- Holds the sockets on a motor's leads, so that a circuit board can be plugged on from behind.
- Datum: motor axis and the rear face of a fixed plate; rearward is plus, y is up.
- Sockets: three of 4.4 mm diameter at x = −6, 0 and 6, two of 2.8 mm at x = ±11, all at y = 36, tops at +6.5. They must float a little to meet the board's pins.
- Plate: 1.5 mm thick, with a 28.6 × 7.6 mm window round y = 36 and holes for 2.2 mm tapping screws at x = ±17, y = 35.
- Leads: three of 1.8 mm and two of 0.8 mm. They come rearward at y = 49.4 through a flat sleeve in a channel about 12 mm wide, then bend at 5.6 mm radius toward the sockets at −3.4.
- Rotor: spins below them, out to radius 46.4, up to −7.7 at its rim. Its middle stands higher: up to −4.3 inside radius 30.4, from where it slopes down to −8.4 at radius 33.6. Leads must never touch it.
- 43 A peak; near a hot winding.
- 6,000 a year.

Leads that cross a spinning rotor need a floor under them, and the sockets need a fixed place. One moulding does both. PBT with 30% glass, in a flame-retardant grade, insulates, keeps its shape when warm and takes tapping screws.

The body is a 28 × 7 mm slot shape that passes the window with about 0.24 mm all round. Five pockets open to the rear, each with a slot in its side for the lead. They are 0.15 mm larger than the sockets at each side, so the sockets can float in soft adhesive. The walls between them are 0.8 to 1.3 mm, thinnest at the mouth, where the outer leads' slots pass the next pockets.

Toward the rim the floor becomes a saddle, 1 mm thick, that follows the leads' bend and ends in a nose inside the channel. It passes the rotor's rim with about 0.9 mm to spare. The body clears the slope of the rotor's higher middle by about 1 mm. Two 5 mm ears bear against the plate's front side; their 1.75 mm pilot holes give the screws 5 mm of grip. Draft of 0.5° frees pockets and body from the mould.

The part in CadQuery (millimetres):

```python
"""Motor plug. Holds the five sockets on the motor's leads. Its tray and saddle carry the leads over the rotor, with their nose in the housing's channel. The plate's rear face, from which the brief measures, is at z = 40."""

from math import atan2, degrees, radians, tan
import cadquery as cq

DRUM_D = 99
DRUM_LENGTH = 38
PLATE_THICK = 2
PLATE_BACK = DRUM_LENGTH + PLATE_THICK
PLATE_WEB = 1.5
LEAD_D = 1.8
LEAD_BEND = 5.6
LANE_Y = 49.4
PHASE_CONTACT, SENSOR_CONTACT = (3.5, 4.4, 2.8), (2, 2.8, 1.4)  # pin, socket and leg of these standard bullet contacts
PHASE_WAYS, SENSOR_WAYS = [(-1.9, -6), (0, 0), (1.9, 6)], [(-3.4, -11), (3.4, 11)]  # x of each lead in the sleeve, and of its contact
PLUG, PLUG_Y, PLUG_TOP, PLUG_WALL, PLUG_NECK, PLUG_NECK_Y, PLUG_DRAFT, PLUG_PLAY = (28, 7), 36, 46.5, 1, 11.4, 46.3, 0.5, 0.15
LEAD_Z = 36.6
TRAY_Z = LEAD_Z - LEAD_D / 2
PLUG_SCREWS = [(-17, 35), (17, 35)]
EAR_D = 5
EAR_Z = 33.2
EAR_PILOT = 1.75


def lean(length, angle):
    return length * tan(radians(angle))


def level(z):
    return cq.Workplane("XY", origin=(0, 0, z))


def boss(d, foot, top, angle):
    """A moulded boss of diameter d at its top, on each of the plug's screws."""
    r = d / 2 + lean(abs(top - foot), angle)
    if top > foot:
        return level(foot).pushPoints(PLUG_SCREWS).circle(r).extrude(top - foot, taper=angle)
    return level(top).pushPoints(PLUG_SCREWS).circle(d / 2).extrude(foot - top, taper=-angle)


def lead_heading(lane_x, contact_x):
    """Degrees from +x to a lead, where it leaves its contact for the sleeve."""
    return degrees(atan2(LANE_Y - PLUG_Y, lane_x - contact_x))


def under_saddle(radius, front):
    """What lies inside the leads' bend from the sleeve to the plug, up to that radius."""
    y, z = LANE_Y - LEAD_BEND, LEAD_Z - LEAD_BEND
    return (
        cq.Workplane("YZ")
        .moveTo(y + radius - LANE_Y, front)
        .lineTo(y + radius, front)
        .lineTo(y + radius, z)
        .tangentArcPoint((y, z + radius), relative=False)
        .lineTo(y + radius - LANE_Y, z + radius)
        .close()
        .extrude(DRUM_D / 2, both=True)
    )


saddle, floor, nose, web = LEAD_BEND - LEAD_D / 2, TRAY_Z - PLUG_WALL, LEAD_Z - LEAD_BEND, PLATE_BACK - PLATE_WEB
half = [(PLUG_SCREWS[1][0], PLUG_SCREWS[1][1] - PLUG_WALL), (PLUG_SCREWS[1][0], PLUG_SCREWS[1][1] + PLUG_WALL), (PLUG_NECK / 2, PLUG_NECK_Y), (PLUG_NECK / 2, LANE_Y)]
plug = (
    level(nose)
    .polyline(half + [(-x, y) for x, y in reversed(half)])
    .close()
    .extrude(TRAY_Z - nose)
    .intersect(under_saddle(saddle, nose - 1))
    .cut(under_saddle(saddle - PLUG_WALL, nose - 1))
)

spread = 2 * lean(PLUG_TOP - floor, PLUG_DRAFT)
plug = plug.union(
    level(floor)
    .center(0, PLUG_Y)
    .slot2D(PLUG[0] + spread, PLUG[1] + spread)
    .extrude(PLUG_TOP - floor, taper=PLUG_DRAFT)
)

plug = plug.union(boss(EAR_D, floor, web, 1)).union(boss(EAR_D, floor, EAR_Z, 1))
plug = plug.cut(level(0).pushPoints(PLUG_SCREWS).circle(EAR_PILOT / 2).extrude(PLUG_TOP))

depth = PLUG_TOP + 1 - TRAY_Z
for ways, contact in ((PHASE_WAYS, PHASE_CONTACT), (SENSOR_WAYS, SENSOR_CONTACT)):
    for lane_x, x in ways:
        socket = (
            level(TRAY_Z)
            .center(x, PLUG_Y)
            .circle(contact[1] / 2 + PLUG_PLAY)
            .extrude(depth, taper=-PLUG_DRAFT)
        )
        slit = (
            level(TRAY_Z)
            .center(x, PLUG_Y)
            .transformed(rotate=(0, 0, lead_heading(lane_x, x)))
            .center(PLUG[1] / 2, 0)
            .rect(PLUG[1], LEAD_D + 2 * PLUG_PLAY)
            .extrude(depth, taper=-PLUG_DRAFT)
        )
        plug = plug.cut(socket).cut(slit)

result = plug
```
